Under a rover's rear body, warm electronics lose heat to a cold vacuum chamber. A covering is needed for the flat underside. Seen from above, x runs from the centre line and y from the outer beam's free edge.

- The underside, an aluminium beam and a dark laminate floor, is flush from y = 0 to 229.
- Screw heads 5.7 in diameter stand 1.65 proud at x = ±92, y = 87, 152 and 212. They must stay accessible.
- The tips of M3 screws may stand slightly proud at (±70, 103), (70, 216), (15, 216), (-29, 136.5), (-55, 136.5), (-29, 219.5) and (-55, 219.5).
- The surface is at about 0 °C. Ground clearance is precious, and sand brushes past.
- No load but its own weight. Two a year.

In vacuum the heat leaves by radiation, so a bright surface does more than thickness. Metallised PET film, 0.2 thick, costs no ground clearance and is glued on.

The sheet is 176 × 228, or 0.040 m². Of that, 0.028 m² lies on the dark floor, which at 0 °C radiates about 0.9 × 315 × 0.028 = 8 W. The other 0.012 m² lies on the beam, whose bare aluminium, at an emissivity near 0.1, radiates only about 0.4 W. With an emissivity near 0.1 for the film's metal face the whole sheet would radiate about 1.3 W, an estimate that sand scratches will worsen.

The width ends 1.15 short of the screw heads, so they stay accessible. Both ends stop 0.5 inside the underside's edges, where they are less likely to lift. Eight 4.5 mm holes clear the M3 tips, which would otherwise raise the film and break the glue. The piece is flat and is cut by laser, with no die to pay for.

CAD program (CadQuery, mm):

```python
"""Rear belly foil. y = 0 lies 32 inside the beam's free edge; z points up, so the metal face is the one at z = 0."""

import cadquery as cq

AXLE_PITCH = 275
HINGE_Y = 53
HINGE_GAP = 17
CLEARANCE = {2: 2.4, 2.5: 2.9, 3: 3.4, 4: 4.5}
END_BEAM = (-32, 35)
FLOOR_RECESS = (88, 1.5)
BULKHEAD_T = 8
REAR_END = AXLE_PITCH - HINGE_Y - HINGE_GAP - BULKHEAD_T
FOIL_T = 0.2
TRAY_SCREWS = [(70, 71), (-70, 71), (70, 184), (15, 184)]
BATTERY = (76, 68, 38)
BATTERY_AT = (-42, 146)
STRAP_SCREWS = [(s * 13, t * (BATTERY[1] / 2 + 7.5)) for s in (1, -1) for t in (1, -1)]

tray_screws = TRAY_SCREWS + [(BATTERY_AT[0] + x, BATTERY_AT[1] + u) for x, u in STRAP_SCREWS]

foil = (
    cq.Workplane("XY")
    .moveTo(0, (END_BEAM[0] + REAR_END) / 2)
    .rect(2 * FLOOR_RECESS[0], REAR_END - END_BEAM[0] - 1)
    .pushPoints(tray_screws)
    .circle(CLEARANCE[4] / 2)
    .extrude(FOIL_T)
)

result = foil
```
